- Keeps a felling head's tilt pin from turning and from sliding out of its frame.
- Datum: the pin's axis, on the flat outer face of the frame's leg.
- The pin's end is 49.85 in diameter and stands 12.9 out of that face. It has a grease nipple in its middle, which must stay free.
- An M12 thread lies behind the leg, 66 from the axis.
- The head swings 90 degrees on the pin under 72 kN. Friction at 0.15 then tries to turn the pin with 72 kN × 0.15 × 25 mm = 0.27 kNm.
- Exposed to branches, mud and salt.
- One a head, 150 a year.

The piece is a short lever between pin and screw. At 66 mm, the 0.27 kNm of friction puts 4.1 kN on the screw, and on the edge of its hole 4,100 / (12 × 7.9) = 43 MPa. A flat of 7.9 mm S355 carries that easily, and S355 can be welded to the preheated pin.

Laser cutting gives the whole form: a 34 mm radius round the pin, an 18 mm radius round the screw, and straight tangents between them, with no corner to catch branches.

The pin's hole is 50.25 mm. The pin's end then stands 5 mm above the plate, and the 9 mm rim gives the fillet weld its footing while the nipple stays open. The screw's hole is 13.5 mm, so the pin can settle before the screw is tightened. Pin and flag are zinc plated together after welding.

The model, in build123d:

```python
"""Tilt flag."""

import math
from collections import namedtuple
from build123d import *

T5 = 4.76
T8 = 7.94
FIT_UP = 0.2  # gap a side at tabs, spigots and let-in plates
PIN_PLAY = 0.1  # off the pin
LEAD_IN = 1
END_FLOAT = 0.5  # between a thrust face and its neighbour
CLEARANCE_HOLE = {6: 6.6, 8: 9, 10: 11, 12: 13.5, 16: 17.5}
MAIN_PIN, EYE_PIN, FEED_PIN = 50, 30, 16
Flag = namedtuple("Flag", "head reach tail thick screw")
FLAG = {MAIN_PIN: Flag(34, 58, 18, T8, 12), EYE_PIN: Flag(24, 48, 15, T8, 10), FEED_PIN: Flag(13.5, 32, 12, T5, 8)}
TILT_FLAG = FLAG[MAIN_PIN]._replace(reach=66)  # its screw holds in the thread behind the leg
EYE_BOSS_L = 24
EYE_W = 40
EYE_GAP = EYE_W + 2 * END_FLOAT
FORK_W = EYE_GAP + 2 * EYE_BOSS_L


def sin(angle):
    return math.sin(math.radians(angle))


def cos(angle):
    return math.cos(math.radians(angle))


def polar(radius, angle, about=(0, 0)):
    return about[0] + radius * cos(angle), about[1] + radius * sin(angle)


def teardrop(head, reach, tail, angle=0):
    """Two circles, reach apart, joined by their tangents."""
    turn = math.degrees(math.acos((head - tail) / reach))
    far = polar(reach, angle)
    with BuildSketch() as drop:
        with BuildLine():
            ThreePointArc(polar(head, angle + turn), polar(head, angle + 180), polar(head, angle - turn))
            Line(polar(head, angle - turn), polar(tail, angle - turn, far))
            ThreePointArc(polar(tail, angle - turn, far), polar(tail, angle, far), polar(tail, angle + turn, far))
            Line(polar(tail, angle + turn, far), polar(head, angle + turn))
        make_face()
    return drop.sketch


Pin = namedtuple("Pin", "d length greased lead edge play", defaults=(0, LEAD_IN, LEAD_IN, PIN_PLAY))
PINS = {
    "Main pin": Pin(MAIN_PIN, 358, lead=2.5, edge=0.3, play=0.25),  # its long taper finds the bores and spreads the wipers
    "Tilt pin": Pin(MAIN_PIN, 400, 46, lead=2.5, edge=0.3, play=0.15),
    "Arm pin": Pin(EYE_PIN, 143),
    "Eye pin": Pin(EYE_PIN, FORK_W, 44),
    "Link pin": Pin(EYE_PIN, 120),
    "Feed pin": Pin(FEED_PIN, 46),
}
pin = PINS["Tilt pin"]
flag = TILT_FLAG

with BuildPart() as plate:
    extrude(teardrop(flag.head, flag.reach, flag.tail), amount=flag.thick)
    Hole((pin.d - pin.play) / 2 + FIT_UP)
    with Locations((flag.reach, 0)):
        Hole(CLEARANCE_HOLE[flag.screw] / 2)

result = plate.part
```
